A tilting chute lifts drums from the floor. This part is the chute's floor, on which the drum stands. Positions are from the axis of its half-round trough.

1. The trough stands on the part. It has a 310 mm outside radius and covers the rear half only, ending level with the axis, where its edges turn outward to 335 mm from the middle.
2. Two upright webs, 10 mm thick with outer faces 50 mm from the middle, also stand on it and run back to 355 mm behind the axis.
3. Drums up to 597 mm across and 454 kg are walked on from the front. The largest reaches 292 mm ahead of the axis.
4. The underside hangs 6 mm over the floor and must not touch it under a full drum. The step from the floor may be 10 mm at most.
5. The machine's legs leave 700 mm of width.
6. 200 a year.

Stiffness decides the thickness here. The front half has no trough above it, and at the axis only the trough's two ends hold the plate. So I treat it as a thin disc of 310 mm radius, held at five points 45 degrees apart round its rear half and loaded at its rim. The trough's grip on the plate's slope is left out, so the sags are upper values. At 12 mm thick the plate stiffness D is 33.2 kN m, and FR²/D is 12.9 mm for the full 4.45 kN. A full drum standing on its rim sinks the front edge by 0.23 of that, 3.0 mm, and clears the floor. At 8 mm it could sink 10 mm and touch.

With the full 4.45 kN at the front edge, as a drum is walked on, the factor is 0.84 and the sag up to 10.8 mm. The edge can then touch the floor until the drum stands further back, so the plate as drawn misses the need to stay clear under a full drum. The mean stress across the axis is 89 MPa at most. To clear the floor then too, the plate has to be 16 mm thick, which sinks 4.6 mm at most. The extra 4 mm goes on top, which keeps the gap and the step, and the trough and webs are cut 4 mm shorter. The material is S355.

The plate is a disc of 322 mm radius, which leaves a 12 mm ledge outside the trough for the weld, except at the trough's turned-out edges, which reach 13 mm past the plate. It is cut straight across 308 mm ahead of the axis, just past the largest drum.

That front edge is bevelled at 15 degrees, over 37 mm, down to a 2 mm lip. With the 6 mm gap the step is 8 mm. The outline is laser-cut and the bevel ground afterwards.

At the rear a tongue 112 mm wide runs back under the webs, with 6 mm to spare outside each for a fillet weld.

The model, in CadQuery:

```python
"""Base plate. The trough's axis is at x = SHELL_X, the front toward +x; z = 0 is the underside."""

import math

import cadquery as cq

PLATE, HEAVY = 6, 10  # the two usual plate thicknesses
SHELL_R = 305
SHELL_X = 507
BASE_R, BASE_FRONT, BASE_T = 322, 815, 12
BASE_LIP, BASE_BEVEL = 2, 15  # a full drum is walked up this bevel
WEB_Y = 40
WEB_BACK = 152

# a tongue under the webs
tongue = cq.Workplane("XY", origin=(WEB_BACK, 0, 0)).box(
    SHELL_R, 2 * (WEB_Y + HEAVY + PLATE), BASE_T, centered=(False, True, False)
)

# side view, with the straight front and its bevel
bevel_run = (BASE_T - BASE_LIP) / math.tan(math.radians(BASE_BEVEL))
side = (
    cq.Workplane("XZ")
    .polyline([
        (0, 0),
        (BASE_FRONT, 0),
        (BASE_FRONT, BASE_LIP),
        (BASE_FRONT - bevel_run, BASE_T),
        (0, BASE_T),
    ])
    .close()
    .extrude(2 * BASE_R, both=True)
)

plate = (
    cq.Workplane("XY")
    .center(SHELL_X, 0)
    .circle(BASE_R)
    .extrude(BASE_T)
    .union(tongue)
    .intersect(side)
)

result = plate
```
